Under the turntable of a spray washer, a floor has to catch about 280 L/min of dirty runoff and send it into a chip basket, while the tank below stays reachable for raking. Positions are from the table's axis and heights from the shop floor. The cabinet's inner walls stand 467 mm to each side (464 mm from 315 mm behind the axis on), to the front and to the rear. The front corners are cut at 45° from 207 mm off the centre line, the rear ones from 342 mm.

A 100 mm round boss rises through the middle. Beams up to 80 mm wide cross underneath on both centre lines. The basket's rim is at 402 mm; it spans 97 to 423 mm left of the axis and 272 to 532 mm behind it. Nothing may rise above 446 mm. Two heaters reach 645 mm into the tank from the right wall, 100 and 330 mm behind the axis, and need cleaning. The solution is inhibited detergent at up to 80 °C; 150 pans a year.

Everything must run to one place at the rear left, and the pan must still open for cleaning. A flat 2.5 mm S235 blank does both: the laser cuts every opening, and the fall comes from welding it in at 2° rather than from bends. From the front wall to the notch that is 757 × tan 2° = 26 mm.

The notch is 220 mm wide, from 110 to 330 mm left of the axis, and starts 290 mm back. It therefore lies inside the basket's rim on both sides and at the front.

The other three quarters each get an opening 315 mm each way with its outer corner cut off, for a lift-out panel. The openings start 70 mm from the centre lines, which leaves a ledge of at least 30 mm beside the beams. The rear right one lies over the middle of both heaters. The middle hole is 100.6 mm, a welding fit on the boss.

One weakness: water that meets the rear wall beside the notch has no cross fall, and drains along the wall slowly.

The blank has a welding gap of 0.3 mm at the front, side and rear walls. The side walls are 934 mm apart, and a blank of that full width jams if either is slightly out, so this one is 933.4 mm wide.

The part in build123d (millimetres):

```python
"""Drain pan, drawn flat, with the table's axis on x = y = 0 and the rear toward +y.

z = 0 is its underside, which stands 425 mm above the shop floor on the table's axis. It is welded in with its rear 2 degrees low.
"""

import math
from build123d import *

HALF = 470  # half the width, and the table's axis to the front and back
FACET = 208  # half the front facet
WALL = 3
SKIN = 2.5  # door, drain pan, heater box
BEND_R = 3
INNER = HALF - WALL
SEAM_Y = -30  # where the door meets the cabinet
SIDE_END = 345  # rear edge of the cabinet's side
REAR_FACET = 343  # half the cabinet's back
LAP = 30  # of the back inside the side walls
FIT_UP = 0.3  # gap at a welded joint
PAN_SLOPE = 2
DROP_X, DROP_Y = (-330, -110), 290  # the notch where the runoff falls into the basket
CLEAN_OUT, CLEAN_OUT_TURNS = (70, 385, 170), (0, -90, 180)  # near and far edge, and start of the chamfer
BOSS_D = 100
Z = Vector(0, 0, 1)
CUT = Mode.SUBTRACT
ON_BASE = (Align.CENTER, Align.CENTER, Align.MIN)


def at(point, way=Z, across=None):
    """The place at a point with z along way, and x along across."""
    return Plane(point, x_dir=across, z_dir=way).location


def drill(d, depth, places=((0, 0, 0),), way=Z):
    with Locations(*[at(Vector(place), way) for place in places]):
        Cylinder(d / 2, depth, align=ON_BASE, mode=CUT)


def prism(corners, height, plane=Plane.XY, radii=(), mode=Mode.ADD):
    """Extrudes an outline; radii pairs some of its corners with their fillets."""
    with BuildSketch(plane) as outline:
        Polygon(*corners, align=None)
        for corner, radius in radii:
            fillet(outline.vertices().sort_by_distance((*corner, 0))[0], radius)
    extrude(outline.sketch, height, dir=plane.z_dir, mode=mode)


def inset(path, by):
    """The path moved to its left."""
    ways = [(Vector(b) - Vector(a)).normalized() for a, b in zip(path, path[1:])]
    lefts = [Z.cross(way) for way in ways]
    moved = [Vector(p) + (a + b) * (by / (1 + a.dot(b))) for p, a, b in zip(path, lefts[:1] + lefts, lefts + lefts[-1:])]
    return [(p.X, p.Y) for p in moved]


def bay(end=SEAM_Y):
    """The plan of the faceted front, from the left side round to the right."""
    return [(-HALF, end), (-HALF, -FACET), (-FACET, -HALF), (FACET, -HALF), (HALF, -FACET), (HALF, end)]


def cabinet_back():
    """The plan of the cabinet's back, from the right side round to the left."""
    corner = HALF + REAR_FACET - INNER
    return [(INNER, SIDE_END - LAP), (INNER, corner), (REAR_FACET, HALF), (-REAR_FACET, HALF), (-INNER, corner), (-INNER, SIDE_END - LAP)]


def bends(path, radius):
    return [(corner, radius) for corner in path[1:-1]]


def clean_out(lap, mode=Mode.ADD, turn=0):
    """An opening in one quarter of the drain pan, or the panel that laps over it"""
    near, far, corner = CLEAN_OUT[0] - lap, CLEAN_OUT[1] + lap, CLEAN_OUT[2] + lap / 2
    outline = [(near, near), (far, near), (far, corner), (corner, far), (near, far)]
    prism(outline, SKIN, Plane.XY.rotated((0, 0, turn)), [(point, 6) for point in outline], mode)


stretch = 1 / math.cos(math.radians(PAN_SLOPE))
front = inset(bay(SIDE_END - LAP - FIT_UP), WALL + FIT_UP)
rear = inset(cabinet_back(), WALL + FIT_UP)
rear[0], rear[-1] = (rear[0][0], front[0][1]), (rear[-1][0], front[0][1])
(left, right), wall = DROP_X, rear[2][1]
drop = [(right, wall), (right, DROP_Y), (left, DROP_Y), (left, wall)]
outline = [(x, y * stretch) for x, y in front + rear[:3] + drop + rear[3:]]
with BuildPart() as pan:
    prism(outline, SKIN, radii=bends(outline[:len(front)], 2 * BEND_R))
    drill(BOSS_D + 2 * FIT_UP, SKIN)
    for turn in CLEAN_OUT_TURNS:
        clean_out(0, CUT, turn)

result = pan.part
```
